A servo rotor is balanced by adding small weights at both ends of its core, and we need the ring that holds them. It sits on the shaft's 42.04 mm h6 seat against a stack of steel sheets 93 mm across, and has to keep that stack shut. At the front there is exactly 5 mm between the stack and a 47 mm shaft collar.

The sheets have five windows between radii of 27.5 and 39.5 mm, parted by 5 mm spokes. Magnets cover the core's rim, so the ring must not short their field. It turns at up to 2,000 rpm and reaches 120 C. Two go into each motor, which makes 8,000 a year.

Aluminium does not carry the magnets' field, and at 86 mm diameter the ring stays inside the core's rim. It is turned and parted from 7075-T6 bar, 5 mm thick to fill the space at the collar.

A shrink fit holds it without a key or screws. The bore is 41.94 mm, 0.10 mm under the seat. At 120 C the aluminium has outgrown the steel by about 0.05 mm, so the ring is still tight, though only by about 0.01 mm at the loosest limits. The cold fit strains the bore to about 70,000 x 0.1 / 42 = 170 MPa, well within 7075-T6.

Ten 8 mm through holes at 33 mm radius take the weights. With two to each window, each 18 degrees from the nearest spoke, every hole opens into free space. Chamfers of 0.8 mm at both ends of the bore lead it onto the shaft either way round.

The part in FreeCAD (millimetres):

```python
"""Balance ring."""

import math
import FreeCAD as App
import Part
from FreeCAD import Vector

LEAD = 0.5
POLES = 10
CORE_BORE = 42
CORE_PRESS = 0.04
RING_D, RING_T, RING_HOLE, RING_HOLE_R, RING_LEAD = 86, 5, 8, 33, 0.8
RING_SHRINK = 0.1  # still tight at 120 C, where the aluminium has outgrown the shaft by 0.05
RING_BORE = CORE_BORE + CORE_PRESS - RING_SHRINK


def polar(r, angle):
    return r * math.cos(math.radians(angle)), r * math.sin(math.radians(angle))


def circle_of(r, count, first=0):
    return [polar(r, first + k * 360 / count) for k in range(count)]


def rims(shape, r):
    """The circular edges of radius r."""
    return [e for e in shape.Edges if isinstance(e.Curve, Part.Circle) and abs(e.Curve.Radius - r) < 1e-4]


RING_HOLES = circle_of(RING_HOLE_R, POLES)

ring = Part.makeCylinder(RING_D / 2, RING_T).cut(Part.makeCylinder(RING_BORE / 2, RING_T))
ring = ring.makeChamfer(RING_LEAD, rims(ring, RING_BORE / 2))
ring = ring.makeChamfer(LEAD, rims(ring, RING_D / 2))
ring = ring.cut([Part.makeCylinder(RING_HOLE / 2, RING_T + 2, Vector(x, y, -1)) for x, y in RING_HOLES])  # take the balancing weights

result = ring
Part.show(result)
```
